The tail of a small indoor rover rests on a bought ball caster, and this part joins the caster to the box. Take the datum on the ground under the tail wall's outer face, x pointing backwards. The box's underside is at 9.5 mm, its floor is 3 mm thick, and two countersunk M3 x 8 screws come down through it at x = -14, y = ±7. The caster is 15 mm high with a 12 mm ball, an 18 mm cup and a 21 mm flange, 1 mm thick, on top, with two 3.4 mm holes 30 mm apart across the rover for 2.9 x 6.5 mm tapping screws.

A toy-brick frame, 7.8 mm thick, also stands upright against the wall with its foot at 14 mm, on two 4.8 mm snap pins at x = 3.9, y = ±16. The ball carries up to 4 N. Driving forwards, the tail must ride up on to 3 mm mat edges. Ten a year.

Since the caster is taller than the gap under the box, it has to sit behind the wall, with the frame in between. That gives three levels in one piece, which sintered PA12 makes without tooling.

A toe 26 mm wide lies under the floor and the wall. The ball's 4 N, 21.9 mm behind the wall, pulls the screws with only 4 x 21.9 / 14 = 6 N. Their nuts sit in hexagonal traps under 2 mm of nylon, clear of the sole. The sole is a skid: it begins 8.5 mm up, slopes at 20 and then 5 degrees, and ends in a heel at 1.5 mm, so a mat edge lifts the tail before it reaches the ball.

The frame stands on a ledge 8 mm thick. Its pin holes are 4.9 mm wide, with 1.2 mm counterbores so that the pins snap home. Behind it a 3 mm riser, 42 mm wide, sees 0.8 MPa. The deck is 5.5 mm thick, the full grip of the caster's screws.

The model, in FreeCAD:

```python
"""Caster bracket. The tail wall stands on the toe, the frame on the ledge; the deck bears on the caster's flange"""

import math

import FreeCAD as App
import Part
from FreeCAD import Vector

BOX_Z = 9.5  # ground clearance
BOLT_HOLE = 3.4
NUT_FLATS = 5.5
CASTER_PILOT = 2.3
GRID = 8
BRICK_T = 7.8
BRICK_HOLE = 4.9
BRICK_CBORE = 6.2
BRICK_CBORE_H = 0.9
FRAME_H = 5 * GRID
FRAME_Z = 34
FRAME_FOOT, FRAME_PINS = FRAME_Z - FRAME_H / 2, [(BRICK_T / 2, s * 2 * GRID) for s in (-1, 1)]  # it stands on the caster's bracket
CASTER_H = 15
CASTER_CUP_D = 18
FLANGE_W = 21
EAR_PITCH = 30
EAR_D = 8
CASTER_SCREWS = [(0, s * EAR_PITCH / 2) for s in (-1, 1)]
SKID_W, SKID_NOSE, SKID_KNEE, HEEL_Z = 26, (-32, 8.5), (-20, 4.2), 1.5  # nose and knee: x, z
LEDGE_W, LEDGE_CHAMFER, RISER_T, DECK_T, PRINT_PLAY = 42, 2, 3, 5.5, 0.3
PIN_SEAT_H = 1.2  # deeper than the standard counterbore, so that the pins snap home in a sintered piece
HEEL_X = BRICK_T + PRINT_PLAY + RISER_T
BALL_REACH = HEEL_X + PRINT_PLAY + FLANGE_W / 2
TOE_BOLTS = [(-14, s * 7) for s in (-1, 1)]
TOE_T = 2


def prism(points, direction):
    """A closed polygon, extruded."""
    return Part.Face(Part.makePolygon(points + points[:1])).extrude(direction)


def rod(d, start, end, at=((0, 0),)):
    """Round bosses or bores between two levels."""
    return [Part.makeCylinder(d / 2, end - start, Vector(x, y, start)) for x, y in at]


def brick_hole(length, counterbore=BRICK_CBORE_H):
    """The toy-brick standard hole along z, counterbored at both ends."""
    hole = Part.makeCylinder(BRICK_HOLE / 2, length, Vector(0, 0, -length / 2))
    for start in (-length / 2, length / 2 - counterbore):
        hole = hole.fuse(rod(BRICK_CBORE, start, start + counterbore))
    return hole.removeSplitter()


deck, ledge_foot = CASTER_H + DECK_T, FRAME_FOOT - GRID

# toe: its sole rises toward the wheels, and lifts the tail on to an edge ahead of the ball
profile = [(SKID_NOSE[0], BOX_Z), SKID_NOSE, SKID_KNEE, (HEEL_X, HEEL_Z), (HEEL_X, BOX_Z)]
toe = prism([Vector(x, -SKID_W / 2, z) for x, z in profile], Vector(0, SKID_W, 0))

# ledge and riser
back = HEEL_X - RISER_T
profile = [(PRINT_PLAY, FRAME_FOOT), (PRINT_PLAY, BOX_Z), (-LEDGE_CHAMFER, BOX_Z), (-LEDGE_CHAMFER, ledge_foot + LEDGE_CHAMFER), (0, ledge_foot),
           (HEEL_X, ledge_foot), (HEEL_X, deck), (back, deck), (back, FRAME_FOOT)]
ledge = prism([Vector(x, -LEDGE_W / 2, z) for x, z in profile], Vector(0, LEDGE_W, 0))

# deck
ear, end = BALL_REACH + EAR_D / 2, BALL_REACH + CASTER_CUP_D / 2
half = [(HEEL_X, LEDGE_W / 2), (ear, LEDGE_W / 2), (end, 0)]
outline = [(x, -y) for x, y in half] + half[-2::-1]
plate = prism([Vector(x, y, CASTER_H) for x, y in outline], Vector(0, 0, DECK_T))
corners = [e for e in plate.Edges if e.BoundBox.ZLength > DECK_T / 2 and e.CenterOfMass.x > BALL_REACH]
plate = plate.makeFillet(EAR_D / 2, corners)
plate = plate.cut(rod(CASTER_PILOT, CASTER_H, deck, [(BALL_REACH + x, y) for x, y in CASTER_SCREWS]))

bracket = toe.fuse([ledge, plate]).removeSplitter()
bracket = bracket.cut(rod(BOLT_HOLE, 0, BOX_Z, TOE_BOLTS))

# traps for the nuts
nut_r = (NUT_FLATS + PRINT_PLAY) / 2 / math.cos(math.radians(30))
hexagon = [Vector(nut_r * math.cos(math.radians(60 * i)), nut_r * math.sin(math.radians(60 * i)), 0) for i in range(6)]
trap = prism(hexagon, Vector(0, 0, BOX_Z - TOE_T))
bracket = bracket.cut([trap.translated(Vector(x, y, 0)) for x, y in TOE_BOLTS])

pin_hole = brick_hole(GRID, PIN_SEAT_H)
bracket = bracket.cut([pin_hole.translated(Vector(x, y, FRAME_FOOT - GRID / 2)) for x, y in FRAME_PINS])

result = bracket.removeSplitter()
Part.show(result)
```
